Objects held in a robot hand must not slip on its hard plastic palm, so the palm needs a grip surface. Lengths run forward from the arm's face, and depths and half widths from the wrist axis. The palm cover is 24.8 deep at 48 mm, 22 at 66, 19.5 at 80, 14.6 at 100 and 14.2 from 118 on. Its half width grows from 30.4 at 48 to 40.35 at 100, and its lower corners are rounded, from 16.5 mm at 48 to 7 mm at the fingers. Finger bays begin at 126 mm, but the little finger's slants back to 125 mm at the palm's side. On the thumb's side a dish for the thumb takes everything beyond a line that runs from about 8 mm off the centre line at 49 mm to about 11 mm off it at 76 mm; from there its edge curves out and reaches the palm's side at about 98 mm. Four fingers and the thumb press objects on it with up to 55 N in all. Make 1,000 a year for dry indoor use.

A thin rubber skin gives the friction without making the hand much thicker. I choose NBR, compression moulded to the cover's own curve, so that it lies flat when bonded and has no tension that could lift its edges.

It is 0.9 mm thick over the floor of the palm. Even if the 55 N came on a patch of 10 × 10 mm, the pressure would be 0.55 MPa, so a thicker cushion is not needed.

The outline starts 49 mm from the arm's face and ends at 125.3 mm, 0.7 mm short of the finger bays; toward the little finger's side it slants back to 124.3 mm, as that finger's bay does to 125 mm. It follows the palm's little-finger side, but stays within 36.8 mm of the centre line. On the thumb's side it keeps to 7 or 8 mm from the centre as far as 78 mm, then follows the dish's edge in a large curve to the full width behind the fingers. Its outer corners are rounded, which leaves no sharp point to peel.

The model, in CadQuery:

```python
"""Palm pad."""

import math
import cadquery as cq

DRAFT = 1
NECK_END = 41
PALM = [(NECK_END - 1, 25.6, 26, 24.4), (48, 30.4, 24.8, 16.5), (57, 35.4, 23, 12), (66, 38, 22, 11), (80, 39.8, 19.5, 10.5),
        (100, 40.35, 14.6, 10.5), (118, 40.1, 14.2, 7), (136, 39.6, 14.2, 7)]         # X, half width, depth, corner
PALM_PAD = 0.9
PALM_EDGE = 126


def rounded(plane, *corners):
    """The closed outline on a workplane through anticlockwise corners (x, y, fillet radius)."""
    outline = plane
    for k, (x, y, radius) in enumerate(corners):
        corner = cq.Vector(x, y)
        back, on = ((cq.Vector(*corners[(k + step) % len(corners)][:2]) - corner).normalized() for step in (-1, 1))
        sine = abs(on.cross(back).z)
        reach = radius * (1 + back.dot(on)) / sine
        start = corner + back * reach
        outline = outline.lineTo(start.x, start.y) if k else outline.moveTo(start.x, start.y)
        if radius:
            centre = corner + (back + on) * (radius / sine)
            middle = centre - (back + on).normalized() * radius
            end = corner + on * reach
            outline = outline.threePointArc((middle.x, middle.y), (end.x, end.y))
    return outline.close()


def across(x):
    return cq.Workplane("YZ", origin=(x, 0, 0))


def even(rows, count):
    """Rows at even steps of x, on curves through the given ones that never overshoot them."""
    rates = [[(v - u) / (b[0] - a[0]) for u, v in zip(a, b)] for a, b in zip(rows, rows[1:])]
    slopes = [rates[0], *([2 * p * q / (p + q) if p * q > 0 else 0 for p, q in zip(a, b)] for a, b in zip(rates, rates[1:])), rates[-1]]
    out = []
    for i in range(count):
        x = rows[0][0] + (rows[-1][0] - rows[0][0]) * i / (count - 1)
        k = min(sum(row[0] <= x for row in rows), len(rates)) - 1
        step = rows[k + 1][0] - rows[k][0]
        t = (x - rows[k][0]) / step
        out.append([(1 + 2 * t) * (1 - t) ** 2 * a + t * (1 - t) ** 2 * step * p + t * t * (3 - 2 * t) * b + t * t * (t - 1) * step * q
                    for a, b, p, q in zip(rows[k], rows[k + 1], slopes[k], slopes[k + 1])])
    return out


def palm_body(side=0.0, floor=0.0):
    """The palm's smooth body, less so much at its sides and its floor."""
    sections = []
    for x, half, depth, corner in even(PALM, 17):
        half, depth, corner = half - side, depth - floor, corner - side
        foot = half - depth * math.tan(math.radians(1.5 * DRAFT))
        sections.append(rounded(across(x), (half, 0, 0), (-half, 0, 0), (-foot, -depth, corner), (foot, -depth, corner)).val())
    return cq.Workplane(obj=cq.Solid.makeLoft(sections))


def palm_pad_outline():
    return rounded(cq.Workplane("XY"),
                   (49, -26, 4), (66, -34.5, 30), (88, -36.5, 40), (PALM_EDGE - 1.7, -36.8, 1.5), (PALM_EDGE - 0.7, -15, 0), (PALM_EDGE - 0.7, 36.8, 1.5),
                   (101, 36.8, 3), (96, 8, 22), (49, 7, 3))


result = (
    palm_body(-PALM_PAD, -PALM_PAD)
    .intersect(palm_pad_outline().extrude(-30))
    .cut(palm_body())
)
```
